Backs up a rubber-like buffer that ends the swing of a rover's suspension beam.

- Stands on a flat wall of 4.76 mm plate over 1.9 mm sheet. The wall has two holes for M10 bolts, 32 mm apart.
- Datum: the wall's face, and the plane on which the buffer sits, which is square to the wall. The bolts' line lies 15.9 mm behind that plane.
- Buffer: 56 x 22 x 14 mm, held by one M6 screw through its middle that reaches 11 mm beyond its seat. The screw is midway between the bolts and 15.5 mm above the wall.
- Load: 8 kN, square to the buffer's seat, when a laden rover hangs a wheel in the air.
- Outdoors, in dust.
- 12 a year.

The buffer pushes 15.5 mm above the wall, so 8 kN tries to tip the block with 124 N m. That decides its depth. At 31.75 mm deep, with the bolts in the middle, each bolt has a 15.9 mm lever about the rear edge and takes 3.9 kN. That is easy for M10.

A rectangular bar of 6061-T6, 31.75 x 28.575 mm, already has the right section. I saw off 56 mm, the length of the buffer, so that the buffer is backed over its whole length. Its 22 mm width lies within the 28.575 mm height.

The rest is drilling. Two 10.1 mm holes fit the bolts closely. One M6 thread, 14 mm deep, takes the buffer's screw; it passes between the bolt holes with about 8 mm of metal on each side.

The part in build123d (millimetres):

```python
"""Stop block. Carries a buffer on its face at y = 0, and stands with z = 0 on the wall"""

from build123d import *

T_MID = 4.76
T_BLOCK = 19.05
THREAD = {3: 0.5, 4: 0.7, 5: 0.8, 6: 1, 8: 1.25, 10: 1.5, 12: 1.75}
PIN_HOLE = 10.1
BARREL_HALF = 51.4
BUSH_FLANGE = 5
END_FLOAT = 0.35
BUFFER = (56, 22, 14)
STOP_BLOCK = (31.75, 28.575)
STOP_BOLTS = 16
FRAME_Y = 410
BOX_W = 92
BOX_Y = FRAME_Y - BOX_W / 2
BAY_Y = FRAME_Y - BOX_W
COLLAR_Y = BOX_Y - BARREL_HALF - BUSH_FLANGE - END_FLOAT


def at(origin, z=(0, 0, 1), x=None):
    return Location(Plane(origin, x_dir=x, z_dir=z))


def outline(*corners):
    """A closed sketch through corners (x, y), or (x, y, radius) where they are rounded."""
    with BuildSketch() as sketch:
        Polygon(*[c[:2] for c in corners], align=None)
        for x, y, radius in [c for c in corners if len(c) > 2]:
            fillet(sketch.vertices().sort_by_distance((x, y, 0))[0], radius)
    return sketch.sketch


def panel(x0, x1, y0, y1, radius=0):
    return outline(*[(x, y, radius) if radius else (x, y) for x, y in ((x0, y0), (x1, y0), (x1, y1), (x0, y1))])


def cut_sheet(sketch, thickness, plane=Plane.XY, mode=Mode.ADD):
    extrude(plane * sketch, thickness, dir=plane.z_dir, mode=mode)


def holes(points, d, plane=Plane.XY, depth=None):
    """Holes square to the plane: right through, or depth to each side of it."""
    with Locations(*[plane.location * Pos(*p) for p in points]):
        Cylinder(d / 2, 2 * (depth or 700), mode=Mode.SUBTRACT)


def tapped(places, d, depth):
    """Blind tapped holes that go down from each place, drilled three pitches deeper than the thread."""
    core, drilled = round(d - THREAD[d] + 0.01, 1) / 2, depth + 3 * THREAD[d]
    hole = Solid.revolve((Plane.XZ * outline((0, 1), (0, -drilled - 0.6 * core), (core, -drilled), (core, -depth), (d / 2, -depth), (d / 2, 1))).face(), 360, Axis.Z)
    add([place * hole for place in places], mode=Mode.SUBTRACT)


def buffer_rise():
    """Height of the buffer's screw above the wall."""
    return BAY_Y - T_MID - COLLAR_Y + T_BLOCK / 2


(wide, high), half = STOP_BLOCK, BUFFER[0] / 2
with BuildPart() as part:
    cut_sheet(panel(-half, half, -wide, 0), high)
    holes([(k * STOP_BOLTS, -wide / 2) for k in (1, -1)], PIN_HOLE)
    tapped([at((0, 0, buffer_rise()), (0, 1, 0))], 6, 14)

result = part.part
```
